Background: a six-axis arm stands on top of a cabinet whose steel head plate has a 170 x 190 mm window. This part bridges the window and carries the arm. Datum: the window's middle, on top of the head plate.

- Head plate: 8 mm thick, with M8 threads at x ±110, y ±120.
- A 2 mm top cover lies flat, its underside 20 mm up. The arm's foot stands on the cover, centred at y −45, with four M8 screws on a 146 mm circle at 45° and two 6 mm dowels at x ±73.
- The arm's wires come up through a 50 mm hole in the cover, on the foot's axis.
- Front and rear panels end at y ±148.5. Each has M4 screws at x −118, 0 and 118, 13 mm up.
- The arm tilts and twists its foot with up to 200 N m.

The cover's height leaves 20 mm, and I fill it with one aluminium plate. In steel it would weigh nearly three times as much, high up on the robot.

The tilting moment pulls on two of the foot's screws with 200 / (2 x 0.103) = 970 N each. The screws reach 18 mm into its threads, 2.25 diameters, which holds that easily in 6061. Two 6 mm dowel holes place the arm, so that it comes back to its position after a repair.

The plate is 270 mm wide, enough to reach past the screws in the head plate. Their heads are sunk 9 mm, 1 mm below the surface, so that the cover lies flat.

It is 297 mm deep, so its edges meet both panels and take their M4 screws in threads 9 mm deep. A 50 mm hole passes the wires.

The laser cuts the outline, the mill sinks the counterbores, and a jig places the holes.

The part in FreeCAD (millimetres):

```python
"""Arm plate. The origin is on the floor under the middle of the cabinet; the brief's datum lies above it, at z = 1164."""

import math
import FreeCAD as App
import Part
from FreeCAD import Vector

SKIN_T = 1.5  # cabinet panels
CAB_D = 300
PLATFORM_Z = 1186
COVER_T = 2
TAB_SCREWS = ((-118, 0, 118), 1177)
INSIDE_Y = CAB_D / 2 - SKIN_T
HEAD_Z = 1156
HEAD_T = 8
ARM_PLATE_W, ARM_PLATE_BOLTS, ARM_PLATE_SUNK = 270, (220, 240), 9
ARM_Y = -45  # from the middle of the cabinet
FOOT_PCD = 146
FOOT_PIN = 6
PITCH = {2: 0.4, 3: 0.5, 4: 0.7, 5: 0.8, 6: 1, 8: 1.25, 10: 1.5, 12: 1.75}
CLEAR = {2: 2.4, 3: 3.4, 4: 4.5, 5: 5.5, 6: 6.6, 8: 9, 10: 11}  # ISO 273
CAP_HEAD = {2: 3.8, 3: 5.5, 4: 7, 5: 8.5, 6: 10, 8: 13, 10: 16}  # ISO 4762
Y = Vector(0, 1, 0)
Z = Vector(0, 0, 1)
SIDES = (1, -1)


def spot(x, y, z, out=Z):
    """A place on a face, with the direction pointing out of the metal."""
    return Vector(x, y, z), out


def polar(r, angle):
    return r * math.cos(math.radians(angle)), r * math.sin(math.radians(angle))


def grid(dx, dy, x=0, y=0):
    return [(x + i * dx / 2, y + j * dy / 2) for i in SIDES for j in SIDES]


def mirrored(points):
    return [(s * x, y) for x, y in points for s in SIDES]


def flat(points, z, out=Z):
    return [spot(x, y, z, out) for x, y in points]


def holes(shape, spots, d, depth):
    for point, out in spots:
        shape = shape.cut(Part.makeCylinder(d / 2, depth, point, out * -1))
    return shape


def tapped(shape, spots, m, depth):
    """A blind thread, with its core hole two pitches deeper."""
    shape = holes(shape, spots, m, depth)
    return holes(shape, spots, m - PITCH[m], depth + 2 * PITCH[m])


def counterbored(shape, spots, m, sunk, depth):
    shape = holes(shape, spots, CLEAR[m], depth)
    return holes(shape, spots, CAP_HEAD[m] + 1 if m != 3 else 6, sunk)


FOOT_BOLTS = [polar(FOOT_PCD / 2, 45 + 90 * k) for k in range(4)]
FOOT_PINS = mirrored([(FOOT_PCD / 2, 0)])


def on_arm(points):
    return [(x, y + ARM_Y) for x, y in points]


low, top = HEAD_Z + HEAD_T, PLATFORM_Z - COVER_T
plate = Part.makeBox(ARM_PLATE_W, 2 * INSIDE_Y, top - low, Vector(-ARM_PLATE_W / 2, -INSIDE_Y, low))
plate = holes(plate, flat(on_arm([(0, 0)]), top), 50, top - low)
plate = holes(plate, flat(on_arm(FOOT_BOLTS), top), 8, top - low)
plate = holes(plate, flat(on_arm(FOOT_PINS), top), FOOT_PIN, top - low)
plate = counterbored(plate, flat(grid(*ARM_PLATE_BOLTS), top), 8, ARM_PLATE_SUNK, top - low)
plate = tapped(plate, [spot(x, s * INSIDE_Y, TAB_SCREWS[1], Y * s) for x in TAB_SCREWS[0] for s in SIDES], 4, 9)

result = plate
Part.show(result)
```
